Water at 2,500 bar passes from a fixed lance into a spinning nozzle through this piece, which also closes the rear of the nozzle's housing. Taking the housing's rear face as zero, forward positive, the lance (M14 × 1, 60° nose, 4 mm bore) ends at −28 mm. A bought rotary seal cartridge (M12 × 1, 60° nose) starts at −24, with its thread to −8 and a 10 mm hexagon to −4. The piece must seat a 28 × 8 bearing ring at 2 to 10 and join the housing's M40 × 1 thread, which is 11 deep; the housing is 48 across. Leaks at the cones or past the seal must escape outside, away from the bearing. A snag puts up to 490 N across the nozzle, 144 ahead. Each year 40 are needed.

Lance, seal and bearing must share one axis, so a single turned piece holds all three. It is 420 stainless, hardened, because the 4 mm bore sees the full pressure: in a 24 mm body that is 250 × 37 / 35 = 264 MPa round the bore. With the water's own 250 pressing on the wall, the steel must bear 264 + 250 = 514 MPa, which is more than soft 420 can.

Between the two threaded ends stands a web about 7.5 mm thick, with a 60° cone seat on each side. The noses seal metal to metal there, and the threads only pull them home. A 2 mm weep hole at the end of the lance's thread and another beside the cartridge's hexagon let leaks out before they reach the bearing.

The lance has about 13 mm of thread. At its mouth, 193 mm behind the nozzle's face, the snag bends the sleeve with 95 Nm, or 79 MPa. A 45 mm flange stops against the housing, and beyond a thread relief the M40 end carries the bearing seat inside it.

Round from end to end, the piece would give a spanner no hold to pull the cones home or to free the housing for a new seal. So the 24 mm body has two flats 22 mm across, from −24 to −10, which is clear of both weep holes. They start where the cartridge's nose takes over the water, so the bore under pressure keeps the full 24 mm round it.

The part in CadQuery (millimetres):

```python
"""Inlet sleeve. z runs forward, and the housing's rear face lies at z = 118."""

import math
import cadquery as cq

EDGE = 0.4
SEAT_CONE = 60
NOSE_OVER = 1
SEAT_OVER = 3
LANCE_D = 14
LANCE_S = (13, 90)
HEX_AF = 24
SLEEVE_S = 69
SLEEVE_FLATS = 22
SLEEVE_FLATS_S = (94, 108)  # between the weep holes, and ahead of the bore under pressure
LANCE_BORE = 4
NOZZLE_S = (118, 178)
NOZZLE_SEAL_S = (94, 114)
SEAL_HEX_S = 110
NOZZLE_BEARING = (12, 28, 8)
NOZZLE_BEARING_S = (120, 164)


def cone_l(small, large, angle=SEAT_CONE):
    return (large - small) / 2 / math.tan(math.radians(angle / 2))


SEAT_IN = cone_l(NOSE_OVER, SEAT_OVER)  # how far a nose enters its seat
SEAT_L = cone_l(0, SEAT_OVER)


def stations(start, *steps):
    """Points (radius, z) of a stepped outline: a step is (diameter, end), or (diameter, end diameter, end) for a cone."""
    points, z = [], start
    for *sizes, end in steps:
        points += [p for p in ((sizes[0] / 2, z), (sizes[-1] / 2, end)) if not points or p != points[-1]]
        z = end
    return points


def half_section(outside, inside=None, edge=EDGE):
    """The half section of a turned piece about z, its square outer corners chamfered."""
    ring = stations(*outside)
    ring += stations(*inside)[::-1] if inside else [(0, ring[-1][1]), (0, ring[0][1])]
    ring = [cq.Vector(*p) for k, p in enumerate(ring) if p != ring[k - 1]]
    points = []
    for before, here, after in zip(ring[-1:] + ring, ring, ring[1:] + ring[:1]):
        a, b = here - before, after - here
        size = min(edge, 0.3 * a.Length, 0.3 * b.Length)
        broken = a.normalized().cross(b.normalized()).z > 0.99 and here.x > 0 and size >= 0.15
        points += [here - a.normalized() * size, here + b.normalized() * size] if broken else [here]
    return cq.Workplane("XZ").polyline([(p.x, p.y) for p in points]).close()


def turned(outside, inside=None, edge=EDGE):
    """A stepped round body about z, see half_section."""
    return half_section(outside, inside, edge).revolve(360, (0, 0), (0, 1))


SLEEVE_FLOORS = LANCE_S[1] - SEAT_IN, NOZZLE_SEAL_S[0] + SEAT_IN
SLEEVE_TAPS = LANCE_S[1] - 3.5, NOZZLE_SEAL_S[0] + 3.5
SLEEVE_WEEPS = [(0, s) for s in (SLEEVE_TAPS[0], SEAL_HEX_S + 2)]  # the second drains the rotary seal

start, (_, seat, width), bearing = NOZZLE_S[0], NOZZLE_BEARING, NOZZLE_BEARING_S[0]

body = turned(
    (SLEEVE_S, (24, start - 4), (45, start), (37.7, start + 2.5), (40, bearing + width)),
    (SLEEVE_S, (LANCE_D, SLEEVE_TAPS[0]), (LANCE_D - 1, SLEEVE_FLOORS[0]), (0, SEAL_HEX_S),
     (16, bearing - 0.8), (23, bearing - 0.2), (seat, bearing + width)),
)

# the bore between the two cone seats, and the seal's pocket
passage = turned(
    (SLEEVE_FLOORS[0],
     (LANCE_BORE + SEAT_OVER, LANCE_BORE, SLEEVE_FLOORS[0] + SEAT_L),
     (LANCE_BORE, SLEEVE_FLOORS[1] - SEAT_L),
     (LANCE_BORE, LANCE_BORE + SEAT_OVER, SLEEVE_FLOORS[1]),
     (11, SLEEVE_TAPS[1]),
     (12, SEAL_HEX_S)),
    edge=0,
)

weeps = (
    cq.Workplane("YZ", origin=(-HEX_AF / 2, 0, 0))
    .pushPoints(SLEEVE_WEEPS)
    .circle(1)
    .extrude(10)
)

# spanner flats
flats = (
    cq.Workplane("XY", origin=(0, 0, sum(SLEEVE_FLATS_S) / 2))
    .pushPoints([(0, side * (SLEEVE_FLATS + HEX_AF) / 2) for side in (-1, 1)])
    .box(HEX_AF, HEX_AF, SLEEVE_FLATS_S[1] - SLEEVE_FLATS_S[0])
)

result = body.cut(passage).cut(weeps).cut(flats)
```
